- Anchors the lower end of a lifting screw to a machine base and keeps the screw from turning.
- Datum: the top of a milled pad, 108 mm in diameter, with four M10 threads on a circle of 76 mm.
- The screw is Tr30 x 6. Its end is turned to 24 mm, and the shoulder above that must sit 41 mm over the pad. The end itself stops 3 mm over the pad.
- At its lowest position the jack's housing, with a bore of 30 mm and an outside of 60 mm, comes down to 41 mm and stops on this part.
- Load: up to 13 kN downward, with about 39 N m from the thread. If the lower limit switch fails, the motor drives the housing onto this part, and the thread then pulls the screw upward with as much.
- Four per machine, so 240 a year. Grease and shop dust.

Thrust, torque and a landing place all lie round one axis, so this is a turned part: a flange with a neck, in S235.

The flange is 100 mm in diameter and 15 mm thick, with four 11 mm holes on the pad's circle. The neck rises to 41 mm and carries the screw's shoulder. With the chamfered 24 mm bore, the shoulder has about 216 mm² to stand on; 13 kN presses it with 60 MPa.

The neck is 42 mm in diameter. That leaves a ring outside the 30 mm screw on which the jack's housing can land, so the lower end stop needs no extra piece.

Against turning, a 6 mm cross hole goes through neck and screw, 28 mm up and clear of the flange. A pin there takes 39 N m with 57 MPa in shear. If the motor drives the housing onto the neck, the pin alone also keeps the screw from being pulled out: 13 kN and 39 N m together shear it with 237 MPa. A soft pin could yield at that, so it must be a hardened one. The hole is reamed, so that the pin sits tight and the screw can't rock.

The part in build123d (millimetres):

```python
"""Jack flange."""

from math import acos, cos, radians, sin, tan
from build123d import *

CLEAR = {4: 4.5, 5: 5.5, 6: 6.6, 8: 9, 10: 11, 12: 13.5, 14: 16, 16: 17.5}
LEAD_IN = 0.5
JACK_CIRCLE = 76
CUT = Mode.SUBTRACT
SIDES = (-1, 1)


def span(size):
    return tuple(sorted(size)) if isinstance(size, tuple) else (-size / 2, size / 2)


def polar(r, angle, about=(0, 0)):
    return about[0] + r * cos(radians(angle)), about[1] + r * sin(radians(angle))


def circle_of(d, count, start=0, about=(0, 0)):
    return [polar(d / 2, start + 360 * k / count, about) for k in range(count)]


def across(axis, size):
    """The sketch plane at the start of a span, for Y at its end, and the span's length."""
    low, high = span(size)
    return {"X": Plane.YZ.offset(low), "Y": Plane.XZ.offset(-high), "Z": Plane.XY.offset(low)}[axis], high - low


def outline(points, plane=Plane.XY):
    """A closed sketch through (u, v) or (u, v, corner radius)."""
    turns = []
    for before, at, after in zip(points[-1:] + points[:-1], points, points[1:] + points[:1]):
        p, r = Vector(*at[:2]), at[2] if len(at) > 2 else 0
        a, b = (Vector(*before[:2]) - p).normalized(), (Vector(*after[:2]) - p).normalized()
        half = acos(max(-1, min(1, a.dot(b)))) / 2
        turns.append([p + a * (r / tan(half)), p + (a + b).normalized() * (r / sin(half) - r), p + b * (r / tan(half))] if r else [p])
    with BuildSketch(plane) as sketch:
        with BuildLine():
            for turn, following in zip(turns, turns[1:] + turns[:1]):
                if len(turn) == 3:
                    ThreePointArc(*turn)
                if (following[0] - turn[-1]).length > 1e-6:
                    Line(turn[-1], following[0])
        make_face()
    return sketch.sketch


def boss(d, size, at=((0, 0),), axis="Z", mode=Mode.ADD):
    plane, length = across(axis, size)
    with Locations(*[plane.location * Pos(u, v, length / 2) for u, v in at]):
        Cylinder(d / 2, length, mode=mode)


def drill(d, size, at=((0, 0),), axis="Z"):
    boss(d, size, at, axis, CUT)


def lathe(points, mode=Mode.ADD):
    revolve(outline(points, Plane.XZ), Axis.Z, mode=mode)


def turned(start, *steps, bore=0, edge=0.5, shoulder=0):
    """A stepped round along z: each step is (diameter, the z at which it ends), and may add the radius in the corner there.
    Both ends are chamfered by edge, the shoulders that are high enough by shoulder."""
    profile = [(steps[0][0] / 2 - edge, start), (steps[0][0] / 2, start + edge)]
    for (d, z, *radius), (following, *_) in zip(steps, steps[1:]):
        small, large = sorted((d / 2, following / 2))
        s = 1 if following > d else -1
        profile += [(small, z, *radius), *([(large - shoulder, z), (large, z + s * shoulder)] if 0 < 2 * shoulder <= large - small else [(large, z)])][::s]
    d, z = steps[-1]
    lathe([(bore / 2, start), *profile, (d / 2, z - edge), (d / 2 - edge, z), (bore / 2, z)])


def lead_in(d, z, way, size=LEAD_IN):
    """The chamfer of a bore about z, at its mouth that opens up (way = 1) or down."""
    lathe([(0, z), (d / 2 + size, z), (d / 2 - 0.1, z - way * (size + 0.1)), (0, z - way * (size + 0.1))], CUT)


def bored(d, size, edge=LEAD_IN):
    """A bore about z with a lead-in at each end."""
    drill(d, size)
    for z, way in zip(span(size), SIDES):
        lead_in(d, z, way, edge)


FLANGE_H = 41
FLANGE_T = 15

with BuildPart() as p:
    turned(0, (100, FLANGE_T), (42, FLANGE_H), edge=1, shoulder=1)
    bored(24, (0, FLANGE_H))
    drill(CLEAR[10], (0, FLANGE_T), circle_of(JACK_CIRCLE, 4, 30))
    drill(6, 50, [(0, 28)], "Y")

result = p.part
```
